- Lower half of a bench balance's case; carries weighing cell, boards and feet.
- Datum: weighing post's axis at the bench; x right, y rearward, z up, mm.
- Cell plate, 2.1 kg: holes at x ±62, y −60, 11 and 82; underside z 26. A stop screw hangs 5.6 below it.
- Boards, also z 26: holes at x ±50, y 101 and 143; x ±55, y −133 and −79. A buzzer at (44, −118) sounds through the floor.
- Cover: screws at x ±78, y −60 and 74, z 66.
- Levelling wheels, 42 across on M6 bolts, at (±78, −91), turned from the side. Rear foot (0, 133); corner pads (±76, 106).
- Rear face, y 156, centres z 40: snap-in inlet for 3 mm panels, 20 × 27.5, x −73; data plate, x 71, screws 40 apart. A 20 mm level.
- Weight 43 N; 220 V inside; ethanol wiping.
- 3,000 a year.

Cell, boards, mains inlet and feet all have to line up in one part. With that many bosses and 3,000 a year, I mould it. Flame-retardant ABS suits a case with 220 V inside and no heater near it. The walls are 3 mm, which the inlet's snaps need, with 1° of draft.

Fourteen bosses end at one height, 9 mm above the floor, so the stop screw under the cell plate still clears the floor by 3.4 mm. Four hollow pillars rise to the cover, and their screws go in from below, out of sight.

The sides step in to about 187 mm at the bottom. The levelling wheels therefore stand out by 5.5 mm, where fingers can turn them.

A 2.9 mm lip locates the cover. Along the rear the seam runs at z 59, but the data plate's upper screw sits at z 60. The seam therefore rises to z 66 over both sockets, and each opening lies wholly in this part, formed by a slide.

The model, in CadQuery:

```python
"""Base. The origin lies on the bench, 172 mm in front of the weighing post's axis; x right, y rearward, z up."""

import math
import cadquery as cq

DRAFT = 1
WALL = 3
BOSS_D, PILOT_D, CLEAR_D, CUP_D, SEAT = 6, 2.2, 3.4, 7, 2.5  # for 2.9 thread-forming screws
CASE, CASE_Z = (99, 1, 328, 10, 850), 43
KEEL, BOTTOM_Z = (94, 24, 328, 10, 850), 14
NOSE_Z, NOSE_DRAFT = 25, 20
SEAM_Z = 59
RISER_Z = 66
SEAM = [(-40, 28, 0), (42, 28, 0), (128, SEAM_Z, 60), (380, SEAM_Z, 0)]
STEP = [(-40, -17, 0), (130, 46, 60), (380, 46, 0)]
RISER_X, RISER_Y, RISER_ANGLE = (31, 89), 320, 68
LIP_INSET, LIP_HIGH = 1.6, 2.9  # the lip runs all round, and over the sockets
CASE_SCREWS, JOIN_Z = [(x, y) for y in (112, 246) for x in (-78, 78)], 66
WHEELS = [(-78, 81), (78, 81)]
NUT_SEAT = (8, 10)
PADS, PAD_D, PAD_Z = [(-76, 278), (76, 278)], 30, 8
REAR_FOOT = (0, 305)
LUG_R, LUG_Z, LEVEL_Y, LEVEL_D, LEVEL_SEAT = 26, 56.5, 339.5, 20, 6
INLET_X = -73
PORT_X = 71
SOCKET_Z = 40
INLET_CUT = (20, 27.5)  # IEC 60320 C14 snap-in inlet
PORT = (35, 38)
PORT_SCREWS = 40
MOUNT_Z = 26
PLATE_Y = 183
PLATE_SCREWS = [(x, PLATE_Y + y) for y in (-71, 0, 71) for x in (-62, 62)]
POWER_Y = 294
MAIN_Y = 66
POWER_HOLES = [(x, y) for y in (-21, 21) for x in (-50, 50)]
BUZZER, SOUND_SLOT = (44, -12), (15, 2)
MAIN_HOLES = [(x, y) for y in (-27, 27) for x in (-55, 55)]


def lean(height, angle=DRAFT):
    return height * math.tan(math.radians(angle))


def plan(outline, inset=0):
    """An outline with a bowed front and round corners."""
    half, front, rear, corner, bow = outline
    return (
        cq.Sketch()
        .push([(0, rear - inset - 200)])
        .rect(2 * (half - inset), 400)
        .reset()
        .push([(0, front + bow)])
        .circle(bow - inset, mode="i")
        .reset()
        .vertices()
        .fillet(corner - inset)
        .reset()
    )


def prism(outline, inset, z0, z1, draft=DRAFT):
    """The inset outline at z0, drawn to z1 and narrowing by the draft."""
    start = plan(outline, inset)
    end = plan(outline, inset + lean(abs(z1 - z0), draft))
    return (
        cq.Workplane()
        .placeSketch(
            start.moved(cq.Location(cq.Vector(0, 0, z0))),
            end.moved(cq.Location(cq.Vector(0, 0, z1))),
        )
        .loft()
    )


def under(line, dz=0):
    """All that lies under a side line."""
    points = [(-40, -40)] + [(y, z + dz) for y, z, _ in line] + [(380, -40)]
    body = cq.Workplane("YZ").polyline(points).close().extrude(160, both=True)
    for y, z, radius in line:
        if radius:
            body = body.edges(cq.selectors.NearestToPointSelector((0, y, z + dz))).fillet(radius)
    return body


def pegs(places, d, z0, z1, draft=DRAFT):
    """Upright cones, d across at z1 and widening toward z0."""
    r, high = d / 2, abs(z1 - z0)
    seat, up = cq.Vector(0, 0, z0), cq.Vector(0, 0, math.copysign(1, z1 - z0))
    if draft:
        peg = cq.Solid.makeCone(r + lean(high, draft), r, high, seat, up)
    else:
        peg = cq.Solid.makeCylinder(r, high, seat, up)
    return cq.Workplane().pushPoints(places).eachpoint(lambda loc: peg.moved(loc))


def boss(body, places, root, tip):
    """Feature: bosses for thread-forming screws."""
    return (
        body.union(pegs(places, BOSS_D, root, tip))
        .cut(pegs(places, PILOT_D, tip, root + 1, 0.6))
    )


def cup(body, places, root, tip, mouth):
    """Feature: hollow pillars from root up to tip, open at mouth, with a seat for a screw's head."""
    return (
        body.union(pegs(places, CUP_D + 4, root, tip))
        .cut(pegs(places, CUP_D, mouth, tip - SEAT))
        .cut(pegs(places, CLEAR_D, root, tip, 0))
    )


def moved(places, y):
    return [(u, v + y) for u, v in places]


REAR = cq.Plane(origin=(0, CASE[2], CASE_Z), xDir=(-1, 0, 0), normal=(0, 1, -lean(1)))  # the base's rear face, seen from behind


def on_rear(*places):
    return cq.Workplane(REAR).pushPoints([(-x, z - CASE_Z) for x, z in places])


def base_body(inset=0):
    head = inset - lean(75 - CASE_Z)
    keel = prism(KEEL, head, 75, BOTTOM_Z + inset)
    if not inset:
        keel = keel.faces("<Z").edges().fillet(3)
    return (
        prism(CASE, head, 75, NOSE_Z)
        .union(prism(CASE, inset + lean(CASE_Z - NOSE_Z), NOSE_Z, BOTTOM_Z + inset, NOSE_DRAFT))
        .cut(under(STEP, inset))
        .union(keel)
        .union(pegs(PADS + [REAR_FOOT], PAD_D - 2 * inset, BOTTOM_Z + 3, PAD_Z + inset, 5))
    )


def under_seam(gap=0):
    """The base's side of the seam, which rises over the two sockets."""
    left, right = RISER_X[0] - gap, RISER_X[1] + gap
    low, high = SEAM_Z - 1, RISER_Z + gap
    slope = (high - low) / math.tan(math.radians(RISER_ANGLE))
    riser = (
        cq.Workplane("XZ", origin=(0, RISER_Y, 0))
        .polyline([(left, low), (right, low), (right - slope, high), (left + slope, high)])
        .close()
        .extrude(-60)
    )
    return under(SEAM, gap).union(riser).union(riser.mirror("YZ"))


def lip():
    return (
        cq.Workplane()
        .placeSketch(plan(CASE, LIP_INSET))
        .extrude(80)
        .intersect(under_seam(LIP_HIGH))
        .cut(under_seam(-1))
    )


def level_lug():
    return (
        pegs([(0, CASE[2])], 2 * LUG_R - 5, LUG_Z, LUG_Z - 10, 14)
        .edges("%CIRCLE")
        .fillet(1)
        .cut(pegs([(0, CASE[2])], 2 * LUG_R - 10, LUG_Z - 10, LUG_Z - WALL))
        .union(pegs([(0, LEVEL_Y)], LEVEL_D + 4, LUG_Z - 1, LUG_Z - LEVEL_SEAT - 2.5))
        .cut(pegs([(0, LEVEL_Y)], LEVEL_D + 0.2, LUG_Z, LUG_Z - LEVEL_SEAT))
        .cut(cq.Workplane(origin=(-40, 280, 0)).box(80, CASE[2] - 1 - 280, 90, centered=False))
    )


floor = BOTTOM_Z + WALL - 1
base = (
    base_body()
    .intersect(under_seam())
    .union(lip())
    .cut(base_body(WALL))
    .union(level_lug())
)
base = cup(base, CASE_SCREWS, floor, JOIN_Z, BOTTOM_Z)
base = boss(base, PLATE_SCREWS + moved(POWER_HOLES, POWER_Y) + moved(MAIN_HOLES, MAIN_Y), floor, MOUNT_Z)

# Towers for the levelling feet, with seats for M6 inserts
base = (
    base.union(pegs(WHEELS, 13.5, floor, 40.5))
    .cut(pegs(WHEELS, NUT_SEAT[0], BOTTOM_Z, BOTTOM_Z + NUT_SEAT[1] + 1, 0))
    .cut(pegs(WHEELS, 7, BOTTOM_Z + NUT_SEAT[1] + 1, 38))
)

# sound slots
base = base.cut(
    cq.Workplane(origin=(BUZZER[0], BUZZER[1] + MAIN_Y, BOTTOM_Z))
    .rarray(1, 4, 1, 5)
    .slot2D(*SOUND_SLOT)
    .extrude(WALL)
)

base = (
    base.cut(on_rear((INLET_X, SOCKET_Z)).box(*INLET_CUT, 8, combine=False))
    .cut(on_rear((PORT_X + 1, SOCKET_Z)).box(PORT[0] - 6, PORT[1] - 5, 8, combine=False))
    .cut(
        on_rear((PORT_X, SOCKET_Z - PORT_SCREWS / 2), (PORT_X, SOCKET_Z + PORT_SCREWS / 2))
        .circle(CLEAR_D / 2)
        .extrude(4, both=True)
    )
)

result = base
```
